Under a vertical lifting screw hangs a gearmotor of 6 kg, and this piece fixes it to the lift's upright steel plate in line with the screw. From the shaft's axis, with z = 0 on the gearbox's top face: the gearbox is 80 mm across, has a 60 mm pilot 3 mm high, and four M6 threads on a 70 circle at 45° to the plate. The plate's face is 45 mm in front of the axis, with 9 mm holes at x ±46 and 8 mm dowel holes at x ±20, all at z 10. A fixed plate passes 45 mm behind the axis as the lift moves. A coupling, 65 mm in diameter, starts at z 28. The drive can react with 48 N m about the shaft; the screw's thrust doesn't come here. Make six a year, for a place with water mist.

Alignment is the whole task, since the coupling forgives little. I mill a plain block of 6061-T6, 120 × 86 × 20 mm, which stands the mist bare.

The 60 mm bore is reamed right through and centres the gearbox by its pilot. Four 6.6 mm holes let its screws in from above; their heads stand 6 mm high, 2 mm under the coupling. The rear face stops at 41 mm, which leaves 4 mm to the plate that passes behind.

In the front face, two M8 threads, 92 mm apart, take the torque: 48 N m / 0.092 m = 520 N, a small load for an M8. They are 17 mm deep.

Screws alone would let the mount creep out of line, so two 8 mm dowel holes, 10 deep, lie between them. They are reamed together with the plate once gearbox and screw have been lined up.

The model, in build123d:

```python
"""Motor mount."""

import math
from build123d import *

def grid(xs, ys):
    return [(x, y) for x in xs for y in ys]


def pm(*sizes):
    """Each size to either side."""
    return [side * size for size in sizes for side in (-1, 1)]


def clock(radius, angle):
    """The point at an angle from the top, clockwise."""
    return radius * math.sin(math.radians(angle)), radius * math.cos(math.radians(angle))


PITCH = {3: 0.5, 4: 0.7, 5: 0.8, 6: 1, 8: 1.25, 10: 1.5, 12: 1.75, 16: 2, 20: 2.5}  # ISO 261 coarse threads
CLEAR = {3: 3.4, 4: 4.5, 5: 5.5, 6: 6.6, 8: 9, 10: 11, 12: 13.5, 16: 17.5, 20: 22}  # ISO 273 clearance holes
LEAD_IN = 0.5
SCREW_BACK = 45
MOUNT_T = 20
MOUNT_SCREWS = grid(pm(46), [10])
MOUNT_DOWELS = grid(pm(20), [10])
LIFT_BOX_SCREWS = [clock(35, a) for a in pm(45, 135)]
DOWEL_IN = 10
SIDES = {"+X": (1, 0, 0), "-X": (-1, 0, 0), "+Y": (0, 1, 0), "-Y": (0, -1, 0), "+Z": (0, 0, 1), "-Z": (0, 0, -1)}


def spots(side, level, points):
    """Places on the face that looks to one side; the points give the other two coordinates, and z points out of the face."""
    k = "XYZ".index(side[1])
    return [Location(Plane((*p[:k], level, *p[k:]), x_dir=(0, 1, 0) if k == 0 else (1, 0, 0), z_dir=SIDES[side])) for p in points]


def block(x, y, z, mode=Mode.ADD):
    """A box between two values of each coordinate."""
    with Locations((min(x), min(y), min(z))):
        Box(abs(x[1] - x[0]), abs(y[1] - y[0]), abs(z[1] - z[0]), align=Align.MIN, mode=mode)


def spun(*profile):
    """The solid that a profile of (radius, z) sweeps about z."""
    return Solid.revolve(Face(Wire.make_polygon([(r, 0, z) for r, z in profile])), 360, Axis.Z)


def sink(side, level, points, *steps):
    """Round holes of one profile: (diameter, depth) from the mouth down."""
    with Locations(*spots(side, level, points)):
        add(spun((0, 0), *((d / 2, -depth) for d, depth in steps), *([(0, -steps[-1][1])] if steps[-1][0] else [])), mode=Mode.SUBTRACT)


def point(d):
    """The height of a 118 degree drill point."""
    return d / 2 / math.tan(math.radians(59))


def drill(side, level, points, d, depth, blind=False):
    sink(side, level, points, (d, 0), (d, depth), *([(0, depth + point(d))] if blind else []))


def ream(side, level, points, d, depth, blind=False):
    """A seat with a lead-in; a blind one ends in its pilot hole."""
    end = [(d - 0.2, depth), (d - 0.2, depth + 1), (0, depth + 1 + point(d - 0.2))] if blind else []
    sink(side, level, points, (d + 2 * LEAD_IN, 0), (d, LEAD_IN), (d, depth), *end)


def tap(side, level, points, m, depth, blind=False):
    """A thread; a blind one is drilled three pitches deeper."""
    core, below = m - PITCH[m], depth + 3 * PITCH[m]
    sink(side, level, points, (m, 0), (m, depth), *([(core, depth), (core, below), (0, below + point(core))] if blind else []))


with BuildPart() as piece:
    block(pm(60), (-SCREW_BACK, 41), (0, MOUNT_T))
    ream("-Z", 0, [(0, 0)], 60, MOUNT_T)
    drill("-Z", 0, LIFT_BOX_SCREWS, CLEAR[6], MOUNT_T)
    tap("-Y", -SCREW_BACK, MOUNT_SCREWS, 8, 17, blind=True)
    ream("-Y", -SCREW_BACK, MOUNT_DOWELS, 8, DOWEL_IN, blind=True)

result = piece.part
```
